- The body of one half of a pool cleaner's roller brush: it carries a rubber sleeve and turns it.
- Lengths run outward from the machine's middle plane.
- Inner end: an 8 mm shaft with a flat 3 mm from its axis, coming from the support, in which it turns. The drive pinion turns it by the same flat. The support's face is at 6.7 mm.
- Outer end: the drive pinion's hub enters as far in as 122 mm. It is 13.6 mm across there and 13.8 mm at 133 mm. A bush's flange at 133.15 mm takes side thrust.
- Sleeve: from 3 to 131 mm, 47 mm bore, with four lengthwise grooves 3 mm wide and 1.8 mm deep. It must not slip, and must come off for renewal.
- Shaft and hub must pull out outward.
- 80 rpm, 0.3 N m; 1.1 N m in a jam. Under water.
- 60,000 a year.

One long tube drawn in a single direction would taper too much for the sleeve, so I part the mould at a web in the middle. Each half then draws over some 60 mm, and the 48 mm outside loses only 0.67 mm of radius toward its ends. ABS is stiff enough and moulds cleanly.

Inboard, 18 mm of the bore takes the shaft's flat. If all of it bore, the pressure there would peak at about 27 MPa in a jam, and at 7 MPa in use. As drawn it doesn't: the bore's draft opens the play at the flat from 0.02 mm at the inner end to 0.19 mm at the outer. ABS yields at some 45 MPa, so a jam needs 3 x 1100 / (2.65² x 45) = 10 mm of flat, and crushes the inner end by about 0.1 mm to get it. Before the part is made, the flat side of the bore must run parallel to the axis over these 18 mm, with 0.02 mm of play; the round side keeps its draft. Outboard, the mouth is 0.08 mm tight on the pinion's hub. Between them the bore stays clear of the shaft, so both pull out easily.

Four keys, 3 mm wide and 1.3 mm high, turn the sleeve, which grips because the core is 1 mm larger at the middle than its bore. Inner ribs tie the tube to the hub.

The core runs from 7 to 132.85 mm, which leaves 0.6 mm of play between its end faces.

The model, in CadQuery:

```python
"""Brush core. Carried at both ends: on the flatted shaft inboard, on the pinion's hub outboard. Its end faces take the side thrust, against the support and the bush's flange.
With the wheel off, pinion and shaft pull out sideways and the core drops out of the bay for a new sleeve."""

import math
import cadquery as cq

TRAY_Y = 139  # floor of the gear trays in the chassis' sides
GEAR_Y = 142
SHAFT_D = 8
SHAFT_FLAT = 3
PINION_HUB_D = 14
BRUSH_FROM, BRUSH_TO = 3, 131
CORE_R = 24
BRUSH_BUSH_Y = 135.85  # the back of the flange of the brush's bush, which lies on the cheek of the bay


def turned(points):
    """A half section (r, z), revolved about z."""
    return cq.Workplane("XZ").polyline(points).close().revolve(360, (0, 0), (0, 1))


def pad(x0, x1, y0, y1, z0, z1, draft):
    """A block that has these sizes at z0 and narrows toward z1 by draft."""
    d = abs(z1 - z0) * math.tan(math.radians(draft))
    return (
        cq.Workplane("XY", origin=((x0 + x1) / 2, (y0 + y1) / 2, z0))
        .rect(x1 - x0, y1 - y0)
        .workplane(offset=z1 - z0)
        .rect(x1 - x0 - 2 * d, y1 - y0 - 2 * d)
        .loft(ruled=True)
    )


def ring_of(solid, count, first=0.0):
    return [solid.rotate((0, 0, 0), (0, 0, 1), first + 360 * k / count) for k in range(count)]


def d_section(plane, play=0.0):
    """The 8 mm shafts with their flat toward +x."""
    r, flat = SHAFT_D / 2 + play, SHAFT_FLAT + play
    h = math.sqrt(r**2 - flat**2)
    return plane.moveTo(flat, h).threePointArc((-r, 0), (flat, -h)).close()


def d_hole(tight, wide, play=0.02):
    """A drafted hole for such a shaft, from its tight end to its wide one."""
    section = d_section(cq.Workplane("XY", origin=(0, 0, tight)), play)
    section = d_section(section.workplane(offset=wide - tight), play + 0.0095 * abs(wide - tight))
    return section.loft(ruled=True)


def hub_r(y):
    """The radius of a pinion's drafted hub."""
    return PINION_HUB_D / 2 - 0.0103 * (GEAR_Y - y)


BUSH_FLANGE = GEAR_Y - 0.3 - TRAY_Y
CORE_MID = (BRUSH_FROM + BRUSH_TO) / 2
CORE_KEYS = 4
JOURNAL_TO = 7
CORE_LAND, COLLAR_TO = 18, BRUSH_BUSH_Y - BUSH_FLANGE - 0.3


def core_bore():
    """The brush core's long bore. Its mouth is 0.08 tight on the pinion's hub."""
    foot = JOURNAL_TO + CORE_LAND
    return turned([
        (0, foot), (SHAFT_D / 2 + 0.3, foot), (hub_r(foot + 4) - 0.04, foot + 4),
        (hub_r(COLLAR_TO - 0.5) - 0.04, COLLAR_TO - 0.5), (hub_r(COLLAR_TO) + 0.3, COLLAR_TO), (0, COLLAR_TO),
    ])


slope, hub, foot = (CORE_MID - BRUSH_FROM) * 0.0105, 9.9, JOURNAL_TO + CORE_LAND
core = turned([
    (0, JOURNAL_TO), (6.6, JOURNAL_TO), (6.8, foot - 2), (8.6, foot + 3), (9.2, CORE_MID - 1.3),
    (CORE_R - 3.2, CORE_MID - 1.3), (CORE_R - 3.2 + slope, JOURNAL_TO), (CORE_R - slope, JOURNAL_TO), (CORE_R, CORE_MID),
    (CORE_R - slope, BRUSH_TO), (CORE_R - 3.2 + slope, BRUSH_TO), (CORE_R - 3.2, CORE_MID + 1.3),
    (hub, CORE_MID + 1.3), (hub - slope, COLLAR_TO), (0, COLLAR_TO),
])
for end in (JOURNAL_TO + 6, BRUSH_TO - 15):
    for rib in ring_of(pad(5, CORE_R - 1.5, -1.2, 1.2, CORE_MID, end, 0.55), CORE_KEYS, 45):
        core = core.union(rib)
for end in (BRUSH_FROM + 20, BRUSH_TO - 20):
    for key in ring_of(pad(CORE_R - 2, CORE_R + 1.3, -1.5, 1.5, CORE_MID, end, 0.55), CORE_KEYS):
        core = core.union(key)
core = core.cut(core_bore()).cut(d_hole(JOURNAL_TO, foot))

result = core
```
